Inside a dial gauge a tension spring pulls the spindle outward. We need the fixed post for its lower end, one per gauge, 3,000 a year.

Measure from the rear face of the main plate. The plate is brass, 1.5 mm thick, with a reamed 2 mm hole for the post. The spring's axis lies 11.3 mm behind that face, parallel to it. The spring is 3.7 mm across, of 0.25 mm wire, with an open loop at its end, and pulls sideways with 0.2 to 1.1 N. The loop is hooked on from behind and must not climb off.

The case wall passes 1.7 mm from the hole's centre, and the back cover lies 13.4 mm behind the plate. The space is closed and dry.

This is a small cantilever, 11.3 mm long, carrying 1.1 N. It is turned from stainless 303 bar.

A 2.04 mm spigot is pressed through the plate's 2 mm hole. The post above it is 3 mm across: its shoulder seats on the plate, and 0.2 mm remains to the case wall. At the spigot the pull gives about 12 N mm, or 15 MPa, so strength decides nothing.

The loop lies in a neck 1.2 mm in diameter and 0.7 mm wide, centred on the spring's axis. A head of 1.8 mm behind the neck keeps it from climbing off. The head ends 12.4 mm behind the plate, 1 mm short of the cover.

Between neck and post the diameter is 2.04 mm up to 2 mm from the spring's axis. The coils reach 1.85 mm, so they clear the thicker post.

The model, in FreeCAD:

```python
"""Spring anchor."""

import FreeCAD as App
import Part
from FreeCAD import Vector

PRESS = 0.04
PIN_D = 2
PLATE_T = 1.5
SPRING_Z = -11.3
ANCHOR_D = 3
NECK_D = 1.2
NECK_L = 0.7
HOOK_HEAD_D = 1.8
HOOK_NECK = [-1.1, (HOOK_HEAD_D, -NECK_L / 2), (NECK_D, NECK_L / 2)]  # from the spring's axis
ANCHOR_PIN = [*HOOK_NECK, (PIN_D + PRESS, 2), (ANCHOR_D, -SPRING_Z), (PIN_D + PRESS, PLATE_T - SPRING_Z)]


def step_outline(steps, bore=0):
    """Half section (radius, height) of a stepped shaft, from its rear end to its front; both ends are chamfered."""
    heights = [steps[0], *[top for _, top in steps[1:]]]
    points = [(d / 2, z) for (d, top), start in zip(steps[1:], heights) for z in (start, top)]
    (r0, z0), (r1, z1) = points[0], points[-1]
    c0, c1 = [0.1 if r - bore / 2 < 0.8 else 0.25 for r in (r0, r1)]
    return [(bore / 2, z0), (r0 - c0, z0), (r0, z0 + c0), *points[1:-1], (r1, z1 - c1), (r1 - c1, z1), (bore / 2, z1)]


outline = [Vector(r, 0, z) for r, z in step_outline(ANCHOR_PIN)]
section = Part.Face(Part.makePolygon([*outline, outline[0]]))

result = section.revolve(Vector(0, 0, 0), Vector(0, 0, 1), 360)
Part.show(result)
```
